We need the floor of an RF matching box, 320 x 300 mm and 10 kg, 400 a year. Datum: lower front left corner, x right, y back, z up.

It lies on a flat chamber plate, from which four M6 bolts rise on a 120 mm square about (160,195). There a live stud, 34 mm across, hangs inside an insulator of 80 mm bore, held at four M4 points on a 106 mm circle, at 45 degrees. An M4 post stands at (250,175). A strap returns 55 A of RF to M5 points at (250.5,241) and (284.5,241).

M3 threads stand above it: x 40/120/200/280 at y 7.5 and 80; x 7.5 at y 32/160/260; x 312.5 at y 33.5/163.5/263.5; x 77.5/267.5 at y 285. Their countersunk screws have small heads, 5.2 mm across.

The 1.9 mm rear wall must come off on the chamber. Its M3 screws sit at z 11.5, x 35 to 285 every 50.

Everything on the underside has to be flush, because the floor lies on the chamber's plate. I laser cut it from 1.9 mm 5052-H32 aluminium sheet and make one bend. The sixteen M3 holes are countersunk from below to 5.2 mm. The cone is 0.9 mm deep and leaves 1.0 mm of straight hole.

The four 8.7 mm holes take clinched M6 nuts, since nobody can hold a loose nut inside a closed box. The holes of 4 and 5 mm take pressed-in studs. The 80 mm opening continues the insulator's bore, and keeps the earthed edge (80 − 34)/2 = 23 mm from the live stud.

Only the rear edge has a flange. Its nuts let the rear wall be unscrewed from behind, with the box still bolted down. At 19 mm high it leaves 7.5 mm above the screw line. The sheet stays bare, so that the strap and the walls make contact.

CAD program (CadQuery, mm):

```python
"""Base."""

import cadquery as cq

L, W = 320, 300
T = 1.9  # all aluminium sheet, and its inside bend radius
WIDE_FLANGE = 19
EDGE, WIDE_EDGE = 7.5, 11.5  # screw lines from the case's edges
RELIEF = 2
LONG_FLANGE = (15.5, 312)
PARTITION = 87.5  # its RF side
ROW_X, FRONT_X = range(35, 286, 50), range(40, 281, 80)
LEFT_Y, END_Y = (32, 110, 160, 210, 260), (33.5, 113.5, 163.5, 213.5, 263.5)
CLEAR = {2.5: 2.9, 3: 3.4, 4: 4.5, 5: 5.5, 6: 6.6}
CLINCH = {3: (4.2, 6.3, 1.5), 6: (8.7, 11, 4)}  # self-clinching nuts: shank, body, height
FLAT_HEAD = 5.2
UNIT_X = LOAD_X, TUNE_X = 267.5, 77.5
PILLAR_Y = 285
CAP_HOLES = 34
EARTH_STUD_Y = 241
OUTPUT = (160, 195)
OUTPUT_HOLE = 80
MOUNT_HOLES = 120
CUP_STUDS = 53
LEAD_POST = (250, 175)

BASE_SCREWS = (  # countersunk from below
    [(x, EDGE) for x in FRONT_X]
    + [(x, PARTITION - EDGE) for x in FRONT_X]
    + [(EDGE, y) for y in LEFT_Y[::2]]
    + [(L - EDGE, y) for y in END_Y[::2]]
    + [(x, PILLAR_Y) for x in UNIT_X]
)
EARTH_STUDS = [(LOAD_X + dx, EARTH_STUD_Y) for dx in (-CAP_HOLES / 2, CAP_HOLES / 2)]

back = W - T
foot = 2 * T + 1
start, end = LONG_FLANGE

# The sheet, cut back along the bend and at its reliefs
sheet = cq.Workplane("XY").box(L, back, T, centered=False)
relief = cq.Workplane("XY", origin=(start - RELIEF, back - foot, 0)).box(
    end - start + 2 * RELIEF, foot, T, centered=False
)

# The rear flange with its bend
flange = (
    cq.Workplane("YZ", origin=(start, 0, 0))
    .moveTo(back - foot, 0)
    .lineTo(back - 2 * T, 0)
    .tangentArcPoint((back, 2 * T), relative=False)
    .lineTo(back, WIDE_FLANGE)
    .lineTo(back - T, WIDE_FLANGE)
    .lineTo(back - T, 2 * T)
    .tangentArcPoint((back - 2 * T, T), relative=False)
    .lineTo(back - foot, T)
    .close()
    .extrude(end - start)
)

result = (
    sheet.cut(relief)
    .union(flange)
    # rear panel's nuts
    .copyWorkplane(cq.Workplane("ZX", origin=(0, back, 0)))
    .pushPoints([(WIDE_EDGE, x) for x in ROW_X])
    .hole(CLINCH[3][0])
    # flat-head screws, from the underside
    .copyWorkplane(cq.Workplane("YX"))
    .pushPoints([(y, x) for x, y in BASE_SCREWS])
    .cskHole(CLEAR[3], FLAT_HEAD, 90)
    # output opening
    .copyWorkplane(cq.Workplane("XY", origin=(*OUTPUT, T)))
    .pushPoints([(0, 0)])
    .hole(OUTPUT_HOLE)
    .rarray(MOUNT_HOLES, MOUNT_HOLES, 2, 2)
    .hole(CLINCH[6][0])  # the chamber's M6 bolts
    .polarArray(CUP_STUDS, 45, 360, 4)
    .hole(4)
    # lead post and earth studs
    .copyWorkplane(cq.Workplane("XY", origin=(0, 0, T)))
    .pushPoints([LEAD_POST])
    .hole(4)
    .pushPoints(EARTH_STUDS)
    .hole(5)
)
```
